Outer half of the hinge on which a drone's arm folds up for transport. Datum: the arm's axis, directly below the pivot.

- Outboard: a tube, 60 mm outside, 1.5 mm wall.
- Pivot, 42 mm above the axis: a 12 mm pin in two flanged bushes, 14 mm outside with 1 mm flanges, in a fork gap of 18.2 mm. The fork's cheeks reach 29.5 mm round the pivot.
- Lock, 42 mm below the axis: a 12 mm pin in a fork gap of 16.4 mm; the open arm's stop lies 11 mm inboard of it.
- The arm folds up 110°, against a fork face that rises 35° from the pivot. The lock pin then passes through a fork hole 20 mm outboard of the pivot.
- A 27 mm cable sleeve passes through, centred 7 mm below the axis.
- In flight: 923 N m, or 11 kN at each pin.
- Outdoors; 240 a year.

Both pins load this part with 11 kN, so it is milled from a 7075 block, in four set-ups, and anodised.

Above and below, it narrows to a leaf 16 mm thick. With the bush flanges the upper leaf measures 18 mm, which leaves 0.2 mm in the fork. Beside the lock hole 5 mm of metal remains on each side: 11 kN over 2 × 5 × 16 mm is 69 MPa. Round the pivot the sides are cut back to 30 mm radius, half a millimetre clear of the fork's cheeks.

A flat heel at 35° meets the fork's face, and 180° less twice 35° gives the 110° fold. The 12.2 mm stow hole lies 20 mm from the pivot, turned back by that same angle.

The tube is bonded in a socket 70 mm deep, with two rivets as backup. A 38 mm bore leaves the cable sleeve free.

The part in build123d (millimetres):

```python
"""Hinge tongue."""

import math
from build123d import *

BOND = 0.3  # room for the epoxy on the diameter of bonded tubes
CORNER = 4.2  # inside corners, for an 8 mm cutter
TUBE_D = 60
HINGE_L, HINGE_D, SOCKET_DEPTH = 103, 68, 70  # each half
HINGE_BORE = 38
BORE_Z = -7
RIB_W, RIB_FLAT, RIB_L, RIB_FILLET = 44, 30, 54, 9.5
PIN_D, PIN_Z, KNUCKLE_R = 12, 42, 11
LOCK_GAP = 16.4
TONGUE_W = 16
RELIEF_Z = 28
BUSH_D = 14
FACE_GAP = 0.2
LOCK_ROOM = 15
STOW_R, STOW_HOLE, STOW_LOBE, CHEEK_PLAY = 20, 12.2, 9.5, 0.5  # second pair of holes, in line when the arm is folded: the lock pin then holds it for the road
HEEL_R = 32
RIVET_X = 80
RIVET_SEAT = 32.8
RIVET_HOLE = 4.9
RIVET_SPOT = 11
FOLD = 110  # past centre, so that a folded arm leans on its stop while it is pinned
UP = (Align.CENTER, Align.CENTER, Align.MIN)
DOWN = (Align.CENTER, Align.CENTER, Align.MAX)
ALONG_X = (0, 90, 0)
SIDES = (1, -1)
CUT = Mode.SUBTRACT


def sin(degrees):
    return math.sin(math.radians(degrees))


def cos(degrees):
    return math.cos(math.radians(degrees))


def tan(degrees):
    return sin(degrees) / cos(degrees)


def polar(radius, degrees):
    return radius * cos(degrees), radius * sin(degrees)


def facing(origin, z, x=None):
    """The frame at origin whose z axis points along z."""
    return Plane(origin=origin, x_dir=x, z_dir=z).location


CHEEK_R, HEEL_ANGLE = STOW_R + STOW_LOBE, (180 - FOLD) / 2
HEEL = Vector(0, PIN_Z) + polar(HEEL_R, HEEL_ANGLE)
STOW_HOLES = {fork: Vector(0, PIN_Z) + polar(STOW_R, 180 if fork else -FOLD) for fork in (True, False)}


def hinge_section():
    """Across the arm: the socket's circle with a rib above and below."""
    with BuildSketch() as section:
        Circle(HINGE_D / 2)
        with Locations((0, -PIN_Z - KNUCKLE_R)):
            Rectangle(RIB_W, PIN_Z + KNUCKLE_R + HEEL.Y + 0.5, align=(Align.CENTER, Align.MIN))
        fillet([v for v in section.vertices() if abs(v.X) < HINGE_D / 2 - 1 and abs(v.Y) < PIN_Z], RIB_FILLET)
    return section.sketch


def parting_span(fork):
    """From the lower knuckle up to the upper one; each round runs into the parting face by a small flat."""
    return KNUCKLE_R - PIN_Z - 0.3, PIN_Z - CHEEK_R + 0.3 if fork else STOW_HOLES[fork].Y - STOW_LOBE


def hinge_side(fork):
    """Seen from the side: the ribs' taper, the heel, and the two knuckles on the parting face. The fork's cheeks are quadrants, over which the sleeve bends as the arm folds."""
    top, (low, high) = PIN_Z + KNUCKLE_R, parting_span(fork)
    lean = math.degrees(math.acos((KNUCKLE_R - STOW_LOBE) / STOW_R))
    flank = (180 if fork else -FOLD) - lean  # normal of the straight from the pivot's knuckle to the stow hole's
    with BuildSketch() as side:
        Polygon((0, -top), (RIB_FLAT, -top), (RIB_L, -HINGE_D / 2 - 2), (RIB_L, HINGE_D / 2 + 2), HEEL, (KNUCKLE_R / tan(HEEL_ANGLE), top), (0, top), align=None)
        fillet([v for v in side.vertices() if abs(v.X - RIB_FLAT) < 0.01], 20)
        fillet([v for v in side.vertices() if v.X > 1 and abs(v.Y - top) < 0.01], 2 * CORNER)
        with Locations((0, PIN_Z), (0, -PIN_Z)):
            Circle(KNUCKLE_R)
        with Locations(STOW_HOLES[fork]):
            Circle(STOW_LOBE)
        Polygon((0, PIN_Z), Vector(0, PIN_Z) + polar(KNUCKLE_R, flank), STOW_HOLES[fork] + polar(STOW_LOBE, flank), STOW_HOLES[fork], align=None)
        with Locations((0, PIN_Z)):
            web = Rectangle(CHEEK_R if fork else -STOW_HOLES[fork].X, PIN_Z - high, align=Align.MAX, mode=Mode.PRIVATE)
            quadrant = web & Circle(CHEEK_R, mode=Mode.PRIVATE)
        add(quadrant)
        with Locations((FACE_GAP, low)):
            Rectangle(CHEEK_R, high - low, align=(Align.MAX, Align.MIN), mode=CUT)
    return side.sketch


def lock_reliefs(fork):
    """Across the arm: room for the other half's lower knuckle."""
    middles = [0] if fork else [s * (TONGUE_W + RIB_W) / 2 for s in SIDES]
    with BuildSketch() as reliefs:
        with Locations(*[(y, -RELIEF_Z - RIB_W / 2) for y in middles]):
            RectangleRounded(LOCK_GAP if fork else RIB_W, RIB_W, CORNER)
    return reliefs.sketch


def hinge_half(fork):
    """The socket points along +x; a fork has two cheeks at each knuckle, a tongue one leaf."""
    with BuildPart() as half:
        extrude(Plane.YZ.offset(-CHEEK_R - 1) * hinge_section(), amount=RIB_L + CHEEK_R + 1)
        extrude(Plane.XZ * hinge_side(fork), amount=HINGE_D, both=True, mode=Mode.INTERSECT)
        with Locations((RIB_L, 0, 0)):
            Cylinder(HINGE_D / 2, HINGE_L - RIB_L, rotation=ALONG_X, align=UP)
        with Locations((HINGE_L, 0, 0)):
            Cylinder((TUBE_D + BOND) / 2, SOCKET_DEPTH, rotation=ALONG_X, align=DOWN, mode=CUT)
            Cone((TUBE_D + BOND) / 2, (TUBE_D + BOND) / 2 + 0.5, 0.5, rotation=ALONG_X, align=DOWN, mode=CUT)
        with Locations((0, 0, BORE_Z)):
            Cylinder(HINGE_BORE / 2, 2 * HINGE_L, rotation=ALONG_X, mode=CUT)
        extrude(Plane.YZ * lock_reliefs(fork), amount=LOCK_ROOM, both=True, mode=CUT)
        with BuildSketch(Plane.XZ):
            with Locations((0, PIN_Z)):
                Circle((PIN_D if fork else BUSH_D) / 2)
            with Locations((0, -PIN_Z)):
                Circle(PIN_D / 2)
            with Locations(STOW_HOLES[fork]):
                Circle(STOW_HOLE / 2)
        extrude(amount=HINGE_D, both=True, mode=CUT)
        with Locations(*[facing((RIVET_X, s * RIVET_SEAT, 0), (0, s, 0)) for s in SIDES]):
            Cylinder(RIVET_SPOT / 2, 2, align=UP, mode=CUT)  # spot face
            Cylinder(RIVET_HOLE / 2, 6, align=DOWN, mode=CUT)
    return half.part


with BuildPart() as tongue:
    add(hinge_half(False))
    with Locations(*[facing((0, s * TONGUE_W / 2, PIN_Z), (0, s, 0)) for s in SIDES]):
        Cylinder(CHEEK_R + CHEEK_PLAY, HINGE_D, align=UP, mode=CUT)  # room for the fork's cheeks

result = tongue.part
```
